- Bracket at the top rear of a quadcopter's cage, between plates 26 mm apart. Datum: x aft from the frame's middle, height above the deck, y from the centreline.
- Sits on two 5 mm cross bars at (20.7, 43.5) and (33, 35.5), and must not swing.
- Holds an upright antenna stem, 3.2 mm thick, at x = 39, by a 2.5 mm cable tie near height 41. The antenna and the socket on it weigh 13 g; accelerations reach 83 m/s².
- Holds two aerial tubes, 2.2 mm outside, that start at (24.5, 40.6), y = ±10, and rise backward at 14 degrees. Their thin wires arrive from the front, past the upper bar.
- Stops the camera carrier at its lowest tilt: a face from (32.4, 28.1) to (35.2, 27.1).
- The lens, 17 mm wide, must reach the upper bar from the front.
- Crashes happen; 200 a year, sold as a spare.

Slanted sockets, a groove and two bores in one piece, at 200 a year, call for printing. PETG is firm enough for the stop and cheap to replace if a crash cracks it. It is printed on its side, so that both bores stand upright, and they are then reamed.

The bores are 4.97 mm, a light press on the bars. Being closed round two bars, the piece can't swing. On the upper bar only a 2 mm eye at each end goes all the way round; between them the front stays bare for the lens.

A horn behind the lower bar has a 3.6 mm groove for the stem and two slots for the tie. Antenna and socket pull with only 0.013 × 83 = 1.1 N.

Each tube enters a 2.6 mm socket and stops on a step, where the bore narrows to 1.8 mm. The socket is 0.4 mm wider than the tube, so the tube is glued in. Gaps beside the eyes let the wires pass the upper bar.

The part in CadQuery (millimetres):

```python
"""Spine. Grips the rear standoff, and the top one by an eye at each end; holds the antenna and the aerials, and stops the camera."""

import cadquery as cq
from math import cos, radians, sin

PRINT_FIT = 0.2
TOP_BAR = (20.7, 43.5)
REAR_BAR = (33, 35.5)
BAR_D = 5
PIVOT = (27.5, 23.5)
TILT_LOW = 20
CRADLE_TOP = 6
STEM_X = 39
STEM_D = 3.2
AERIAL_AT = (24.5, 40.6)
AERIAL_Y = 10
AERIAL_RISE = 14
AERIAL_D = 2.2
SPINE_HALF, SPINE_WALL, SPINE_GRIP, EYE_W = 12.95, 1.9, 0.03, 2      # its three eyes are reamed tight on the standoffs
HORN_FRONT, HORN_REAR, HORN_HALF, HORN_TOP = 35, 39.6, 7, 43.6      # the stem is tied into a groove in this
TIE_Z, TIE_W, TIE_T, TIE_HALF = 39.7, 2.5, 1, 2.7

aerial_plane = cq.Plane(
    origin=(AERIAL_AT[0], 0, AERIAL_AT[1]),
    xDir=(0, 1, 0),
    normal=(cos(radians(AERIAL_RISE)), 0, sin(radians(AERIAL_RISE))),
)

low = radians(TILT_LOW)
stop = lambda back: (PIVOT[0] + CRADLE_TOP * sin(low) + back * cos(low), PIVOT[1] + CRADLE_TOP * cos(low) - back * sin(low))
bore, socket = (BAR_D - SPINE_GRIP) / 2, AERIAL_D / 2 + PRINT_FIT
ring = bore + SPINE_WALL
prong = lambda angle: (TOP_BAR[0] + ring * cos(radians(angle)), TOP_BAR[1] + ring * sin(radians(angle)))

spine = (
    cq.Workplane("XZ")
    .polyline([
        TOP_BAR, prong(-90), (REAR_BAR[0] - 3, REAR_BAR[1] - 1), stop(3), stop(6), (STEM_X - 2.5, stop(6)[1]), (STEM_X - 2.5, REAR_BAR[1] - 1),
        (HORN_FRONT, REAR_BAR[1] + ring), (REAR_BAR[0], REAR_BAR[1] + ring), prong(25),
    ])
    .close()
    .extrude(SPINE_HALF, both=True)
    .union(cq.Workplane("XZ").center(*REAR_BAR).circle(ring).extrude(SPINE_HALF, both=True))
)
for j in (-1, 1):
    spine = spine.union(cq.Workplane("XZ", origin=(0, j * SPINE_HALF, 0)).center(*TOP_BAR).circle(ring).extrude(j * EYE_W))

horn = cq.Workplane(origin=(HORN_FRONT, 0, REAR_BAR[1] - 1)).box(
    HORN_REAR - HORN_FRONT, 2 * HORN_HALF, HORN_TOP - REAR_BAR[1] + 1, centered=(False, True, False)
)
bars = cq.Workplane("XZ").pushPoints([TOP_BAR, REAR_BAR]).circle(bore).extrude(SPINE_HALF, both=True)
groove = cq.Workplane().center(STEM_X + 1, 0).slot2D(2 + STEM_D + 2 * PRINT_FIT, STEM_D + 2 * PRINT_FIT).extrude(TOP_BAR[1] + ring)
# ways for the aerial wires
ways = (
    cq.Workplane()
    .pushPoints([(TOP_BAR[0], j * AERIAL_Y) for j in (-1, 1)])
    .rect(2 * bore + 0.5, 2 * (SPINE_HALF - EYE_W - AERIAL_Y))
    .extrude(TOP_BAR[1] + ring)
)
# slots for the tie
tie = (
    cq.Workplane(origin=(HORN_FRONT, 0, TIE_Z + TIE_W / 2))
    .pushPoints([(0, j * (TIE_HALF + TIE_T / 2)) for j in (-1, 1)])
    .box(HORN_REAR - HORN_FRONT, TIE_T + 2 * PRINT_FIT, TIE_W + 2 * PRINT_FIT, centered=(False, True, True))
)
spine = spine.union(horn).cut(bars).cut(groove).cut(ways).cut(tie)

aerials = [(j * AERIAL_Y, 0) for j in (-1, 1)]
spine = (
    spine
    .union(cq.Workplane(aerial_plane).pushPoints(aerials).circle(socket + 1.5).extrude(7.5))
    .cut(cq.Workplane(aerial_plane).workplane(offset=-PRINT_FIT).pushPoints(aerials).circle(socket).extrude(10))
    .cut(cq.Workplane(aerial_plane).pushPoints(aerials).circle(AERIAL_D / 2 - PRINT_FIT).extrude(-10))     # the tube stops on this step
)

result = spine
```
